- Drives the work spindle of a grinding machine from its motor by two SPZ V-belts.
- Datum: the shoulder of the motor's shaft.
- Shaft: 24 mm in diameter, 50 long, tapped M8 in its end. Its key is 8 wide, lies from 6 to 46 and stands up to 15 from the axis. The shoulder is 25 in diameter, and the motor's end shield, 60 in diameter, is flush with it and stands still.
- Belts: their middles run at 28 and 40 from the datum.
- Speeds: the pulley on the spindle has a datum diameter of 170. The spindle must reach 850 rpm with the motor at 2,035 rpm.
- Torque: the spindle's peak of 35 N m is 35 x 850/2,035 = 14.6 N m here.
- It runs under a cover, with some oil mist.
- Yearly need: 60.

The speeds fix the size: 170 x 850/2,035 gives a datum diameter of 71 mm, and the rim is 75.

- **Grooves:** two SPZ grooves at 28 and 40 mm, 11 mm deep, with the 34 degree angle used on small pulleys. Their bottoms are 26.5 mm from the axis and the keyway's corners reach 15.8, so 10.7 mm of steel remains between them.
- **Hub:** the first 17 mm are only 45 mm in diameter. This hub is turned first and then held in the chuck, so bore and grooves are cut in one setting and run true to each other.
- **Length:** 49 mm, from 1 to 50 mm from the datum. The pulley has no stop on the shaft: the bore's chamfer opens to 25 mm, which is the whole shoulder. If it began at the datum and stood 1 mm past the shaft's end, the washer there would press the turning hub against the motor's end shield. So the hub keeps 1 mm clear of the shield, and the washer stops on the shaft's end.
- **Set screw:** an M6 x 6 with thread lock, 12 mm from the datum, bears on the key and holds the pulley along the shaft. It is tightened last, with the pulley drawn out against the washer, which sets the gap at the shield and the line of the belts. From the key's top, 15 mm from the axis, the screw reaches to 21, so it lies 1.5 mm under the hub's surface.
- **Key:** 14.6 N m at 12 mm radius is 1,220 N. On 40 x 3 mm of keyway that is 10 MPa, little for C45.

Turning from bar needs no pattern or mould, which suits 60 a year.

The model, in FreeCAD:

```python
"""Work motor pulley."""

import math

import FreeCAD as App
import Part
from FreeCAD import Vector

WORK_MOTOR_PULLEY_D = 71
WORK_BELT_X = (-55, -43)
SPZ = (8.5, 2, 11)  # groove: datum width, its depth under the rim, whole depth
MOTOR_SHAFT = (24, 50)
WORK_MOTOR = Vector(-15, 440, 1180)
MOTOR_HUB = (1, MOTOR_SHAFT[1])  # from clear of the motor's end shield to the shaft's end
HUB_SCREW = (6, 12)  # M6 set screw onto the key: diameter, distance from the datum
MOTOR_KEYWAY = (8, MOTOR_SHAFT[0] / 2 + 3.3)


def spun(points):
    """A body of revolution about z through (r, z)."""
    corners = [Vector(r, 0, z) for r, z in points]
    face = Part.Face(Part.makePolygon(corners + corners[:1]))
    return face.revolve(Vector(0, 0, 0), Vector(0, 0, 1), 360)


def vee_grooves(datum, zs):
    """SPZ."""
    width, under, depth = SPZ
    rim, lean = datum / 2 + under, math.tan(math.radians(19 if datum > 80 else 17))
    return [(r, z + side * (width / 2 + (r - datum / 2) * lean))
            for z in sorted(zs)
            for r, side in ((rim, -1), (rim - depth, -1), (rim - depth, 1), (rim, 1))]


def keyway(width, reach, a, b):
    return Part.makeBox(width, reach, b - a, Vector(-width / 2, 0, a))


grooves = [WORK_MOTOR.x - x for x in WORK_BELT_X]
hub_r = 45 / 2
rim_r = WORK_MOTOR_PULLEY_D / 2 + SPZ[1]
bore_r = MOTOR_SHAFT[0] / 2
rim_z = min(grooves) - 10
edge, bore_edge = 1, 0.5
start, end = MOTOR_HUB

body = spun([
    (bore_r + bore_edge, start),
    (hub_r - edge, start),
    (hub_r, start + edge),
    (hub_r, rim_z),
    (rim_r - edge, rim_z),
    (rim_r, rim_z + edge),
    *vee_grooves(WORK_MOTOR_PULLEY_D, grooves),
    (rim_r, end - edge),
    (rim_r - edge, end),
    (bore_r + bore_edge, end),
    (bore_r, end - bore_edge),
    (bore_r, start + bore_edge),
])

# The set screw's thread, at its full diameter, goes from the hub's surface into the keyway
screw_d, screw_z = HUB_SCREW
screw_hole = Part.makeCylinder(screw_d / 2, hub_r + 1, Vector(0, 0, screw_z), Vector(0, 1, 0))

result = body.cut(keyway(*MOTOR_KEYWAY, start, end)).cut(screw_hole)
Part.show(result)
```
